Inner end of a drone's folding arm. Origin on the hinge pin's axis, x outwards, z up, in mm.

- Width between the bushes' flanges: 37. The bushes press into 11 mm bores from both sides; their flanges are 19 across.
- Arm tube, 30 outside, on the x axis from x = 15, with a 3.3 cross hole on its +y side at x = 41. It must come off with hand keys.
- A wire guard sits at the tube's end: flange 1 thick, sleeve 24.6.
- Open, the arm rests on a seat at z = 14, x = −44 to −33. A sprung bolt covers it inboard of x = −38.5; the bolt's underside slopes down 6° inboard through (−33, 23.9).
- Folded 85° down, it rests on an upright face at x = 16, z = 18 to 23.9.
- Two 3.4 leads and a 1.8 pair pass under the 8 mm pin.
- Thrust: 60 N up at x = 637.
- Wet; 960 a year.

Thrust makes 60 × 0.637 = 38 N m at the pin. I take it on a tongue that points inboard: about 1,000 N on the seat, or 6 MPa over 16 × 10 mm. The tongue's top slopes with the bolt, which therefore draws it down without play.

The tube sits in a split collar, 42 mm long with a 30.1 mm bore. Two M3 screws close its 1.5 mm slit, and a third, from the side, enters the tube's hole and sets its angle. With the two loosened and the third taken out, the arm comes off.

Behind the collar the bore drops to 25 mm for the guard and runs on under the tongue. A throat 24 mm wide opens it from below, so the leads can swing through the whole fold. The walls left on both sides are at least 6 mm thick and hold the bushes.

The back is cut at an angle that lies flat on the stop at 85°. I mill it from 6061; at 960 a year it needs no casting tool.

The model, in build123d:

```python
"""Knuckle."""

import functools
import math
from build123d import *

FOLD = 85
CLEAR = {3: 3.4, 4: 4.5, 5: 5.5}
PLATE_T = 1.9
HUB_IN = 22  # from the arm's axis to the hub's plates, above and below
HUB_OUT = HUB_IN + PLATE_T
KNUCKLE_W = 37
BUSH_D = 11
BRIDGE_X = 16
SEAT_Z = 14
TONGUE_X, TONGUE_END, TONGUE_W, TONGUE_TOP = -43, -29, 16, HUB_OUT
WEDGE_X, WEDGE = -33, 6  # the tongue's top falls inboard, so that the latch draws it onto its seat and can't be pushed back by it
KNUCKLE_BORE_X, THROAT_X, THROAT_W, THROAT_CORNER = 15, 11, 24, 4.2
GUARD_T = 1
TUBE_D = 30
COLLAR_R, COLLAR_BORE, COLLAR_GRIP, WIRE_BORE = 17.5, TUBE_D + 0.1, 42, 25
LUG_W, LUG_Z, COLLAR_FLAT = 14, -25, 4
CLAMP_AT, CLAMP_Z, CLAMP_SEAT, CLAMP_SPOT = (8, 24), -20.5, 5, 6.2  # from the mouth
LOCATE_AT = 16
SLIT_W, SLIT_L, SLIT_SAW, SLIT_Z = 1.5, 24, 40, -33
UP = (Align.CENTER, Align.CENTER, Align.MIN)
CUT = Mode.SUBTRACT
TO_Y = Rot(-90, 0, 0)


def spot(place, x=0, y=0, z=0):
    """A point of a placed piece, in the coordinates that it is placed in."""
    return [round(v, 3) for v in (place * Pos(x, y, z)).position]


def near(shapes, points):
    """Those vertices or edges that lie nearest to the points."""
    return [min(shapes, key=lambda s: (s.center() - Vector(p)).length) for p in points]


def turned(profile):
    """A solid about z from (radius, height) points."""
    with BuildPart() as body:
        with BuildSketch(Plane.XZ):
            Polygon(*profile, align=None)
        revolve(axis=Axis.Z)
    return body.part


def polar(r, angle, across=0):
    return tuple(spot(Rot(0, 0, angle), r, across)[:2])


@functools.cache
def collar_section():
    """A ring's outside, drawn out to a flat at each side for the locating screw, and down into the clamp's lug."""
    half = KNUCKLE_W / 2
    side = [polar(COLLAR_R, math.degrees(math.atan2(COLLAR_FLAT, half) + math.acos(COLLAR_R / math.hypot(half, COLLAR_FLAT)))), (half, COLLAR_FLAT), (half, -COLLAR_FLAT), (LUG_W / 2, LUG_Z)]
    with BuildSketch() as section:
        Circle(COLLAR_R)
        Polygon(*[(-y, z) for y, z in side], *side[::-1], align=None)
    return section.sketch


@functools.cache
def collar_cuts(inward, seat, wire_depth):
    """Bore, slit and screw holes of a collar whose mouth is at x = 0; inward is the sign of x along the bore."""
    r = COLLAR_BORE / 2
    bore = turned([(0, 0), (r + 0.5, 0), (r, 0.5), (r, seat), (WIRE_BORE / 2, seat), (WIRE_BORE / 2, wire_depth), (0, wire_depth)])
    clamp = turned([(0, -20), (1.5, -20), (1.5, 0), (CLEAR[3] / 2, 0), (CLEAR[3] / 2, CLAMP_SEAT), (CLAMP_SPOT / 2, CLAMP_SEAT), (CLAMP_SPOT / 2, 20), (0, 20)])
    with BuildPart() as cuts:
        add(Rot(0, 90 * inward, 0) * bore)
        with BuildSketch(Plane.XZ):
            with Locations((0, SLIT_Z)):
                SlotCenterToCenter(2 * SLIT_L, SLIT_SAW)
        extrude(amount=SLIT_W / 2, both=True)
        with Locations(*[Pos(inward * x, 0, CLAMP_Z) * TO_Y for x in CLAMP_AT]):
            add(clamp)
        with Locations(Pos(inward * LOCATE_AT, 0, 0) * TO_Y):
            Cylinder(1.5, 20, align=UP)
    return cuts.part


def wedge(x):
    """Height of the tongue's top, and of the shut latch's underside."""
    return TONGUE_TOP + (x - WEDGE_X) * math.tan(math.radians(WEDGE))


KNUCKLE_MOUTH, KNUCKLE_SEAT = KNUCKLE_BORE_X + COLLAR_GRIP, COLLAR_GRIP + GUARD_T
FOLD_SIN, FOLD_COS = math.sin(math.radians(FOLD)), math.cos(math.radians(FOLD))
KNUCKLE_BACK = [((BRIDGE_X - COLLAR_R * FOLD_SIN) / FOLD_COS, COLLAR_R), (-25, (BRIDGE_X + 25 * FOLD_COS) / FOLD_SIN)]  # folded, it lies flat on the upright face at x = BRIDGE_X
KNUCKLE_SIDE = [(TONGUE_X, SEAT_Z), (-30, SEAT_Z), (KNUCKLE_BORE_X - 2, LUG_Z), (KNUCKLE_BORE_X, LUG_Z), (KNUCKLE_BORE_X, COLLAR_R), *KNUCKLE_BACK, (WEDGE_X, TONGUE_TOP), (TONGUE_X, wedge(TONGUE_X))]

section, cuts = collar_section(), collar_cuts(-1, KNUCKLE_SEAT, KNUCKLE_MOUTH - TONGUE_X)
with BuildPart() as knuckle:
    with BuildSketch(Plane.XZ) as side:
        Polygon(*KNUCKLE_SIDE, align=None)
        fillet(near(side.vertices(), [KNUCKLE_SIDE[1], KNUCKLE_BACK[1]]), 6)
        Circle(BUSH_D / 2, mode=CUT)
    extrude(amount=KNUCKLE_W / 2, both=True)
    with Locations(*[(TONGUE_END - 20, s * (TONGUE_W / 2 + 10), 10) for s in (-1, 1)]):
        Box(40, 20, 40, mode=CUT)
    with BuildSketch():  # the throat opens the bore from below, so that the leads meet only the guard
        with Locations((THROAT_X - 25, 0)):
            RectangleRounded(50, THROAT_W, THROAT_CORNER)
    extrude(amount=LUG_Z, mode=CUT)
    with BuildSketch(Plane.YZ.offset(KNUCKLE_BORE_X)):
        add(section)
    extrude(amount=COLLAR_GRIP)
    with Locations((KNUCKLE_MOUTH, 0, 0)):
        add(cuts, mode=CUT)

result = knuckle.part
```
